Two battery packs, each 191 × 71 × 58 mm and 1.67 kg, lie side by side with 1 mm between them in the nose of an unmanned helicopter. They need a floor, 200 a year. From the middle of the packs, it rests on two 8 mm cross bars at 87 mm behind and 88 mm ahead, each with M3 threads 22 mm to either side of the centre. It is put in sideways through openings 202 mm long in two frame plates whose outer faces are 74 mm apart, so the packs overhang. The openings' lower edges are level with the tops of the bars and carry the floor too. A 5 mm foam pad, with 7 mm holes for the screw heads, lies between floor and packs. A radar altimeter, 92 mm long and 63 mm wide, is taped under the middle of the floor. Straps 20 mm wide pass round packs and floor, 62 mm ahead of and behind the middle, through notches 22 mm wide and 2.5 mm deep in the openings' lower edges. Allow for landing shocks of 5 g.

A flat plate is enough, because the packs are stiff boxes and the cross bars stand close to their ends. It measures 198 × 143 mm: as wide as both packs with their gap, and 4 mm shorter than the openings it slides through.

The plate overhangs the frame by about 35 mm a side. At 5 g some 40 N rests on each overhang: 40 × 17 / 119 mm³ = 6 MPa in 1.9 mm sheet. Since stress is so low, six slots of 36 × 16 mm can take out mass; they stay 10 mm clear of the radar's sides.

I choose 7075 sheet, laser-cut and anodised. There are no bends, so its poor bending does not matter. Four 3.4 mm holes meet the bars' threads, and 8 mm corner radii keep sharp points away from the packs and from hands.

CAD program (build123d, mm):

```python
"""Battery tray."""

from build123d import *

PLATE_T = 1.9
SPACER_SCREW = 22
TRAY_X = (210, 385)
PACK = (191, 71, 58)
PACK_X = 297
TRAY_SCREWS = [(x - PACK_X, y) for x in TRAY_X for y in (-SPACER_SCREW, SPACER_SCREW)]
CLEAR = {3: 3.4, 4: 4.5, 5: 5.5, 6: 6.6}
X = Vector(1, 0, 0)
Y = Vector(0, 1, 0)
Z = Vector(0, 0, 1)
CUT = Mode.SUBTRACT


def at(point, z=Z, x=None):
    """The place with its origin at point and its axes along z and x."""
    z = Vector(z).normalized()
    x = Vector(x) if x is not None else X if abs(z.X) < 0.9 else Y
    return Location(Plane(Vector(point), x - z * x.dot(z), z))


def boss(d, length, way, *feet, mode=Mode.ADD):
    with Locations(*[at(foot, way) for foot in feet]):
        Cylinder(d / 2, length, align=(Align.CENTER, Align.CENTER, Align.MIN), mode=mode)


def drill(d, depth, way, *mouths):
    boss(d, depth, way, *mouths, mode=CUT)


with BuildPart() as tray:
    with BuildSketch():
        RectangleRounded(198, 2 * PACK[1] + 1, 8)
        with GridLocations(52, 100, 3, 2):
            SlotOverall(36, 16, mode=CUT)
    extrude(amount=PLATE_T)
    drill(CLEAR[3], PLATE_T, Z, *TRAY_SCREWS)

result = tray.part
```
